Two of these join a touchscreen to the square arm that carries it, one on each side of the arm. Datum: the screen's centre on its back face; x across, y up the screen, depth rearward.

- Screen: M4 threads at x = ±50, y = ±50, reached through the back face.
- Arm: 50 mm wide, centred on x = 0. Two M6 bolts cross it at depth 22, y = ±12.
- Load: 100 N rearward on the screen, 250 below its centre.
- Keep within ±70 of the centre in x and y, and within a depth of 45; plugs go in below.
- One design must serve both sides.
- Indoors; 1,200 a year.

The load makes 25 N·m about the screen's centre. Over the 100 mm between screw rows that is 125 N a screw, and its share of the direct push makes 150 N at the lower row.

An L of 3 mm S235, laser-cut and bent once, lays one leaf on the screen and the other along the arm. From the M4 screw to the arm leaf is 22 mm. If only a 24 mm strip round the screw works, 150 × 22 / 36 gives 92 MPa, well under the steel's 235 MPa.

At the arm the two bolts are 24 mm apart. They share the moment between two angles, so each hole sees about 520 N from it, or 29 MPa of bearing in the sheet.

The screen leaf is 124 mm high. The arm leaf tapers to 52 mm at its tip, since only the bolts are there. The piece is symmetrical about its middle, so turned half round it fits the other side. Zinc plating is enough indoors.

The model, in CadQuery:

```python
"""Screen angle, for the arm's +X side. Z = 0 is the screen's front, 34 mm ahead of its back face; depth runs along -Z."""

import cadquery as cq

SIDES = (1, -1)
CLEAR = {2.2: 2.6, 2.9: 3.4, 3: 3.4, 4: 4.5, 4.2: 4.8, 5: 5.5, 6: 6.6, 8: 9}
SCREEN_DEEP = 34
VESA = 100
CROSS_Z = -56
CROSS_PITCH = 24
STEM = 50

ANGLE_T = 3

t, reach = ANGLE_T, VESA / 2 + 12
x, z, tip = STEM / 2, -SCREEN_DEEP, CROSS_Z - 13

# A bent sheet, with an inside radius of one thickness
angle = (
    cq.Workplane("XZ")
    .polyline([(x, z), (reach, z), (reach, z - t), (x + t, z - t), (x + t, tip), (x, tip)])
    .close()
    .extrude(reach, both=True)
)
angle = angle.edges(cq.selectors.NearestToPointSelector((x, 0, z))).fillet(2 * t)
angle = angle.edges(cq.selectors.NearestToPointSelector((x + t, 0, z - t))).fillet(t)

shoulder = z - t / 2 - 13
outline = (
    cq.Workplane("YZ")
    .polyline([(-reach, 0), (-reach, shoulder), (-26, tip), (26, tip), (reach, shoulder), (reach, 0)])
    .close()
    .pushPoints([(side * CROSS_PITCH / 2, CROSS_Z) for side in SIDES])
    .circle(CLEAR[6] / 2)
    .extrude(reach)
)
angle = angle.intersect(outline)

vesa_holes = (
    cq.Workplane("XY", origin=(0, 0, z - 2 * t))
    .pushPoints([(VESA / 2, side * VESA / 2) for side in SIDES])
    .circle(CLEAR[4] / 2)
    .extrude(3 * t)
)
angle = angle.cut(vesa_holes)

result = angle
```
